Each terminal of a transformer needs a part that draws the wire up against the underside of a fixed brass bar, 3.6 mm wide and 1.2 mm thick. Heights count from the bar's top face: an M3 x 0.5 screw stands with its tip on that face and is threaded up to 5.9 mm, while wires to 4 mm² enter from the front through an opening 3 mm wide, 1.4 to 4.8 mm below the face, and must not slip in underneath once the part is raised. It slides along the screw's axis in a plastic pocket 5.7 mm wide and 5.2 mm from front to back, with a groove in front, at least 2.4 mm wide, that reaches 4.7 mm from the axis; the screw is tightened to 0.5 Nm, the wire must hold against 60 N in damp air at 40 °C, and 48,000 parts a year are needed.

The screw pushes on the bar and pulls this cage up, so the clamping force closes through metal and the plastic only guides. I fold the cage from 0.9 mm DC01 on a multi-slide, which suits 48,000 a year.

Open, its floor lies 3.75 mm under the bar, just below the wire opening. It rises 3.6 mm, which leaves 0.15 mm, so thin wires are gripped too. The strip's ends lap over each other and are tapped together, since one thickness would give the M3 thread under two turns. At full travel the upper lap reaches 5.85 mm, still on the screw's thread.

With the cage open, its lower lap lies 0.2 mm above the bar. Flat on the bar, it would stop the cage 0.17 mm short of fully open: the 0.45 mm inside bend at the lap meets the bar's square upper edge, which is only 0.1 mm from the cage's wall. The 0.2 mm comes out of the gap between the laps, which is still 0.25 mm, so the upper lap is no higher for it.

A tongue 2.2 mm wide is folded down in front of the floor. With the cage raised it ends 5.4 mm below the bar's top and bars the opening but for 0.4 mm on each side.

At 0.5 Nm the screw gives 0.5 / (0.2 x 0.003) = 830 N. The floor sees 830 x 4.7 / 8 / 0.675 = 720 MPa, so the cage is case hardened to 55 HRC, then zinc plated against damp and baked.

The model, in FreeCAD:

```python
"""Clamp cage."""

import FreeCAD as App
import Part
from FreeCAD import Vector

BAR_T = 1.2
CAGE_W, CAGE_L, CAGE_T, CAGE_BEND, LAP_END, TRAVEL, SHUT_GAP = 5.6, 5, 0.9, 0.45, 1.8, 3.6, 0.15
LAP_LIFT = 0.2  # keeps the lower lap's bend off the bar's edge
CAGE_X, CAGE_TOP, CAGE_FLOOR = (CAGE_W - CAGE_T) / 2, 2 * CAGE_T + CAGE_BEND, -(BAR_T + TRAVEL + SHUT_GAP + CAGE_T / 2)
CAGE_LINE = [(LAP_END, LAP_LIFT + CAGE_T / 2), (-CAGE_X, LAP_LIFT + CAGE_T / 2), (-CAGE_X, CAGE_FLOOR), (CAGE_X, CAGE_FLOOR),
             (CAGE_X, CAGE_TOP - CAGE_T / 2), (-CAGE_W / 2, CAGE_TOP - CAGE_T / 2)]
APRON_W, APRON_Y = 2.2, -4
APRON_LINE = [(0, CAGE_FLOOR), (APRON_Y, CAGE_FLOOR), (APRON_Y, CAGE_FLOOR - TRAVEL)]
SCREW_D = 3


def folded(points, thickness, radius, normal):
    """Section of a bent strip about its middle line."""
    r = radius + thickness / 2
    first = points[0] + normal.cross((points[1] - points[0]).normalize()) * (thickness / 2)
    start = first
    edges = []
    # out along one side of the strip and back along the other
    for line in (points, points[::-1]):
        for a, b, c in zip(line, line[1:], line[2:]):
            u, v = (b - a).normalize(), (c - b).normalize()
            centre = b - u * r + v * r
            p = b - u * r + normal.cross(u) * (thickness / 2)
            q = b + v * r + normal.cross(v) * (thickness / 2)
            middle = centre + (u - v).normalize() * (p - centre).Length
            edges += [Part.LineSegment(start, p).toShape(), Part.Arc(p, middle, q).toShape()]
            start = q
        side = normal.cross((line[-1] - line[-2]).normalize()) * (thickness / 2)
        end, across = line[-1] + side, line[-1] - side
        edges += [Part.LineSegment(start, end).toShape(), Part.LineSegment(end, across).toShape()]
        start = across
    return Part.Face(Part.Wire(edges))


# the screw runs through both lapped ends; the apron shuts the entry under a raised floor
cage = folded([Vector(x, -CAGE_L / 2, z) for x, z in CAGE_LINE], CAGE_T, CAGE_BEND, Vector(0, 1, 0))
cage = cage.extrude(Vector(0, CAGE_L, 0))
apron = folded([Vector(-APRON_W / 2, y, z) for y, z in APRON_LINE], CAGE_T, CAGE_BEND, Vector(1, 0, 0))
apron = apron.extrude(Vector(APRON_W, 0, 0))
cage = cage.fuse(apron).removeSplitter()
cage = cage.cut(Part.makeCylinder(SCREW_D / 2, 2 * CAGE_TOP, Vector(0, 0, -CAGE_TOP)))

result = cage
Part.show(result)
```
